A speed controller has to ride on top of each round drone arm. Please design its seat, 720 a year. The arm is a carbon tube, 25 mm outside. Datum: the tube's axis, at the middle of the seat, with x along the arm.

The controller is a soft-sleeved pack weighing 28 g, 24 mm wide and flat underneath for 41 mm of its length. It is held by two cable ties, 2.5 x 0.8 mm, at x = ±18, and cools through its upper side. A separate strap closes round the underside of the tube. M2.5 screws with 6 mm washers join it to your part at x = ±15, y = ±17.5, each pulling 240 N for years. An upright 2.5 mm pin through the tube at the datum fixes place and angle. Expect sun, dust and constant vibration.

A flat seat above, a half bore below and passages for ties between them would take several set-ups to mill. Printed in PA12 it comes out in one piece, and nylon is kind to the carbon tube.

The seat is 24 mm wide and 44 long, 17 mm above the tube's axis. Two tunnels, 3.4 x 1.6 mm, cross it at x = ±18. The ties pass under the controller there, with 1.1 mm of nylon left between tunnel and tube.

The part stops 0.3 mm above the tube's centreline, so the screws close on the tube before the halves can meet. Nylon creeps under steady load. The 6 mm washers spread 240 N to 11 MPa, and the bosses under them are 5.7 mm thick. Over the years the screws may lose about half their pull, and the grip with it, so the pin's 2.5 mm hole keeps the seat in place.

CAD program (CadQuery, mm):

```python
"""Saddle. Seat of the speed controller, with two tunnels for its ties."""

import cadquery as cq

TUBE_D = 25
PIN_D = 2.5
CLEAR = {2.5: 2.9, 3: 3.4}
SPLIT = 0.3
SADDLE_L = 44
SADDLE_D = 30
SADDLE_TOP = 17
SEAT_W = 24
SADDLE_BOLT, SADDLE_BOSS_D, SADDLE_BOSS_H, SADDLE_RIB, HEAD_ROOM_D = (15, 17.5), 7, 6, 1, 6.6
ESC_TIE_X = 18
TUNNEL_Z = 14.4
TUNNEL = (3.4, 1.6)


def corners(x, y):
    return [(x, y), (-x, y), (-x, -y), (x, -y)]


seat = (
    cq.Workplane("YZ")
    .polyline([(SADDLE_D / 2, 0), (SEAT_W / 2, SADDLE_TOP), (-SEAT_W / 2, SADDLE_TOP), (-SADDLE_D / 2, 0)])
    .close()
    .extrude(SADDLE_L / 2, both=True)
)
bosses = (
    cq.Workplane("XY")
    .rarray(2 * SADDLE_BOLT[0], 1, 2, 1)
    .slot2D(2 * SADDLE_BOLT[1] + SADDLE_BOSS_D, SADDLE_BOSS_D, 90)
    .extrude(SADDLE_BOSS_H)
)
rib = cq.Workplane("YZ").circle(SADDLE_D / 2 + SADDLE_RIB).extrude(SADDLE_BOSS_D / 2 - SADDLE_RIB, both=True)
below = (
    cq.Workplane("XY")
    .box(2 * SADDLE_L, 2 * SADDLE_L, SADDLE_D, centered=(True, True, False))
    .translate((0, 0, SPLIT - SADDLE_D))
)
tube = cq.Workplane("YZ").circle(TUBE_D / 2).extrude(SADDLE_L / 2, both=True)
bolts = cq.Workplane("XY").pushPoints(corners(*SADDLE_BOLT)).circle(CLEAR[2.5] / 2).extrude(SADDLE_D)
pin = cq.Workplane("XY").circle(PIN_D / 2).extrude(SADDLE_D)
heads = (
    cq.Workplane("XY", origin=(0, 0, SADDLE_BOSS_H))
    .pushPoints(corners(*SADDLE_BOLT))
    .circle(HEAD_ROOM_D / 2)
    .extrude(SADDLE_D)
)
tunnels = (
    cq.Workplane("XY", origin=(0, 0, TUNNEL_Z))
    .rarray(2 * ESC_TIE_X, 1, 2, 1)
    .box(TUNNEL[0], SADDLE_D, TUNNEL[1])
)

half = (
    cq.Workplane("YZ")
    .circle(SADDLE_D / 2)
    .extrude(SADDLE_L / 2, both=True)
    .union(seat)
    .union(bosses)
    .union(rib.translate((SADDLE_BOLT[0], 0, 0)))
    .union(rib.translate((-SADDLE_BOLT[0], 0, 0)))
    .cut(below)
    .cut(tube)
    .cut(bolts)
    .cut(pin)
    .cut(heads)
    .cut(tunnels)
)

result = half
```
